- The red emergency stop on top of a robotic mower, hit with a flat hand, often off its middle.
- Heights are from the lower end of the cover's guide tube, on the button's axis.
- Guide tube: from 0 to 15.5, its bore drafted from 8.05 mm at the lower end to 8.37 at the upper. Above it an O-ring, 8 x 1.5, sits in a 10.6 bore.
- Chimney round the spring: bore 16.4, outside 20.4, top at 26.8.
- Well round the chimney: 43 across, floor at 22.5, drained by two channels 3 wide. The keypad's surface is at about 27.
- Spring: 12.4 outside, foot at 19.1; 10 N when 10.7 long, 14 N after the 3 mm stroke.
- A ring magnet, 10 x 4 x 3, hangs below the tube and moves with the button. Sensors react after 2 mm.
- Rain and hose jets; the spring must stay dry.
- One per mower, 10,000 a year.

Nothing may make a stop button stick, so it is moulded in acetal, which slides well without grease and takes up little water.

The cap is 42 mm across, which fills the well with 0.5 mm of gap all round, and stands 5 mm above the keypad. Its skirt hangs outside the chimney, so water falls into the well and not on the spring.

A hit on the rim would tilt a short button. This one is guided at two places: by the stem in the tube and by a ring under the cap in the chimney, 27 mm from end to end. With friction of 0.2, a push 21 mm off the middle loses 2 x 0.2 x 21 / 27 = 31%, so it needs about 20 N and still moves.

The cap's underside meets the chimney after 3 mm. The stem is cored for a screw that holds the magnet, and the magnet, wider than the tube's bore, keeps the button captive.

CAD program (CadQuery, mm):

```python
"""Stop button. Its origin is the foot of the stem. The ring under the cap slides in the cover's chimney."""

import math
import cadquery as cq

PIN_DRAFT = math.tan(math.radians(0.6))
BUTTON_D = 42
BUTTON_TOP = 220.5
BUTTON_TRAVEL = 3
BUTTON_SKIRT = 214.8
BUTTON_THICK = 2.2
BUTTON_CUP_Z = 206
BUTTON_FOOT = 188.5
CHIMNEY_BORE = 16.4
BUTTON_SPRING_Z = BUTTON_CUP_Z + 1.6


def profile(*points):
    """A section (radius, z) to revolve about Z; a third number rounds that corner."""
    outline = [p[:2] for p in points]
    sketch = cq.Sketch().polygon(outline + outline[:1])
    for r, z, radius in (p for p in points if len(p) == 3):
        sketch = sketch.reset().vertices(cq.selectors.NearestToPointSelector((r, z, 0))).fillet(radius)
    return sketch.reset()


def pilot(d, mouth, floor):
    """The cored hole for a tapping screw of that diameter."""
    depth = floor - mouth
    return cq.Solid.makeCone(0.4 * d, 0.4 * d - depth * PIN_DRAFT, depth, cq.Vector(0, 0, mouth))


top, skirt, r = BUTTON_TOP - BUTTON_FOOT, BUTTON_SKIRT - BUTTON_FOOT, BUTTON_D / 2
under, guide, guide_end = top - BUTTON_THICK, CHIMNEY_BORE / 2 - 0.1, BUTTON_SPRING_Z + BUTTON_TRAVEL + 0.4 - BUTTON_FOOT
section = profile(
    (0, 0), (3.6, 0), (3.9, 0.4), (4.19, under),
    (guide - 1.4, under), (guide - 1.3, guide_end), (guide - 0.4, guide_end), (guide, guide_end + 0.4), (guide + 0.08, under),
    (r - 2.1, under, 0.6), (r - 2, skirt), (r, skirt), (r - 0.15, top - 0.3, 2), (r / 2, top), (0, top),
)

result = (
    cq.Workplane("XZ")
    .placeSketch(section)
    .revolve(360, (0, 0, 0), (0, 1, 0))
    .cut(cq.Workplane(obj=pilot(3.5, 0, under - 0.5)))
)
```
